Graphics cards stand on edge in a rack case, and this bar keeps their tops from rocking when the case is carried. Heights are from the case's underside; mm.

- Card tops lie between z 133 and 148, depending on make. The bar presses them through a foam strip 5 thick, 416 long and 32 wide, stuck under it.
- The sides are 426 apart. Each offers four upright slots 23 apart, in which M3 screws from outside can stand anywhere from z 128 to 146.
- Along the top of each side a ledge reaches 9 inward, its underside at z 173. The bar must go in from above, past both ledges, with the side walls in place.
- It carries no weight, only the pressure of the foam.
- The buyer sets it with a screwdriver. 3,000 a year.

The gap between the ledges is 408 mm, yet the bar must reach both sides. It goes in askew and is swung square beneath them, so its diagonal has to pass 426. At 424.5 long with end tabs 33 wide, the diagonal is 425.8.

The tabs hang 24 mm down to the slots. One row of threads, 7 below the top, sets the foam's underside from z = 128 to 147, just short of the tallest cards. A second row at 19 takes it on to 158, where the bar's lip meets the ledges.

That lip is turned up along one edge for stiffness, leaving the underside flat for the foam. I use 1.5 mm galvanised DX51D, punched and tapped on a turret, with drawn collars that give 2.8 mm of thread. The lip is bent one way and the tabs the other. Friction under the four screw heads holds the setting.

The model, in CadQuery:

```python
"""Hold-down bar. Its foam presses the cards' top edges; the tabs hang down beside the cards to the upright slots.

Origin: on the plate's top face, midway between the tabs; heights here are from that face, not from the case's underside.
"""

import cadquery as cq

WIDTH = 428
T = 1  # sheet
HEAVY_T, HEAVY_COLLAR_H = 1.5, 1.3  # sheet and collar height of front panel, rail, hold-down bar and shelf
HEAVY_BEND = 2 * HEAVY_T
INSIDE = WIDTH / 2 - T
STEP = 23
BAR_W = 36
BAR_SCREW = 7
HOLD_X, HOLD_LIP, HOLD_TAB, HOLD_ROWS = INSIDE - 0.75, 10, 24, (BAR_SCREW, 19)

HOLD_TAPS = [(y, -z) for z in HOLD_ROWS for y in (-STEP / 2, STEP / 2)]

length, width = 2 * (HOLD_X - HEAVY_BEND), BAR_W - HEAVY_BEND

# plate with the lip bent up along its back edge
plate = (
    cq.Workplane("YZ")
    .moveTo(-width / 2, 0)
    .lineTo(-width / 2, -HEAVY_T)
    .lineTo(width / 2, -HEAVY_T)
    .tangentArcPoint((HEAVY_BEND, HEAVY_BEND))
    .lineTo(width / 2 + HEAVY_BEND, HOLD_LIP - HEAVY_T)
    .hLine(-HEAVY_T)
    .lineTo(width / 2 + HEAVY_T, HEAVY_T)
    .tangentArcPoint((-HEAVY_T, -HEAVY_T))
    .close()
    .extrude(length / 2, both=True)
)

# plate with the tabs bent down at both ends
tabs = (
    cq.Workplane("XZ")
    .moveTo(-HOLD_X, -HOLD_TAB)
    .lineTo(-HOLD_X, -HEAVY_BEND)
    .tangentArcPoint((HEAVY_BEND, HEAVY_BEND))
    .lineTo(length / 2, 0)
    .tangentArcPoint((HEAVY_BEND, -HEAVY_BEND))
    .lineTo(HOLD_X, -HOLD_TAB)
    .hLine(-HEAVY_T)
    .lineTo(HOLD_X - HEAVY_T, -HEAVY_BEND)
    .tangentArcPoint((-HEAVY_T, HEAVY_T))
    .lineTo(-length / 2, -HEAVY_T)
    .tangentArcPoint((-HEAVY_T, -HEAVY_T))
    .lineTo(-HOLD_X + HEAVY_T, -HOLD_TAB)
    .close()
    .extrude(width / 2, both=True)
)
bar = plate.union(tabs)

# tapped collars, drawn out of the tabs' inner faces
for s in (-1, 1):
    bar = bar.union(
        cq.Workplane("YZ", origin=(s * (HOLD_X - HEAVY_T), 0, 0))
        .pushPoints(HOLD_TAPS)
        .circle((3 + HEAVY_T) / 2)
        .extrude(-s * HEAVY_COLLAR_H)
    )
bar = bar.cut(cq.Workplane("YZ").pushPoints(HOLD_TAPS).circle(3 / 2).extrude(HOLD_X + 1, both=True))

result = bar
```
